Two titanium propellant pipes to a satellite's thrusters must not rattle during launch. They lie side by side on the flat top edge of an upright stand, and this part holds them down.

- Datum: the middle of the stand's top edge. The edge is 170 mm long and 10 mm thick.
- The pipes are 8 mm in diameter and cross the edge at right angles, 60 mm to either side of the middle. They have a thin wrap of PTFE tape.
- The stand has two M5 threads, 75 mm to either side, going straight down 13 mm. The screws are 25 mm long.
- The pipes must not be crushed, and may slide lengthwise as they warm and cool.
- Four a year.

A bar that bridges both pipes and rests on the stand can be tightened hard without squeezing them. It is cut by laser from 10 mm aluminium 5052-H32, to match the stand, 170 mm long and 14 mm high.

Two round-topped notches, 8.5 mm wide and 8.5 mm deep, take the pipes. Notches of 8.2 by 8.05 mm would be too tight: they leave 0.05 mm over a bare pipe, but one turn of 0.1 mm tape adds 0.2 mm, above and below, and a laser holds only some 0.2 mm in 10 mm plate. The bar could press on a pipe before it lands on the stand. The 0.5 mm that is left now covers both, with 0.1 mm to spare. The bar lands first, and the soft tape, wrapped until it fills the gap, lets a pipe slide. About 5.5 mm of metal remains above each notch.

Two 5.5 mm holes run down through the height, outside the pipes, with 8 mm between hole and notch. Of a 25 mm screw, 14 mm lies in the bar and 11 mm in the stand's 13 mm thread.

CAD program (CadQuery, mm):

```python
"""Pipe cleat. Holds a thruster block's two pipes down on their stand, in a wrap of PTFE tape.
Drawn lying flat: the origin is the middle of the stand's top edge, and y points up from it."""

import cadquery as cq

CLEAR = {3: 3.4, 4: 4.5, 5: 5.5, 6: 6.6, 8: 9, 10: 11}
TAPE_ROOM = 0.5  # over a bare pipe, for its tape and the laser's tolerance
TAB_T = 10
THRUSTER_STUB_Y = 60
LINE_D = 8
STAND_W = 170
STAND_BOLT_Y = 75
CLEAT_H = 14

CLEAT_SCREWS = [(side * STAND_BOLT_Y, 0) for side in (-1, 1)]

cleat = (
    cq.Workplane("XY")
    .box(STAND_W, CLEAT_H, TAB_T, centered=(True, False, True))
    .pushPoints([(-THRUSTER_STUB_Y, 0), (THRUSTER_STUB_Y, 0)])
    .slot2D(2 * (LINE_D + TAPE_ROOM), LINE_D + TAPE_ROOM, 90)
    .cutThruAll()
    .copyWorkplane(cq.Workplane("XZ"))
    .pushPoints(CLEAT_SCREWS)
    .circle(CLEAR[5] / 2)
    .cutThruAll()
)

result = cleat
```
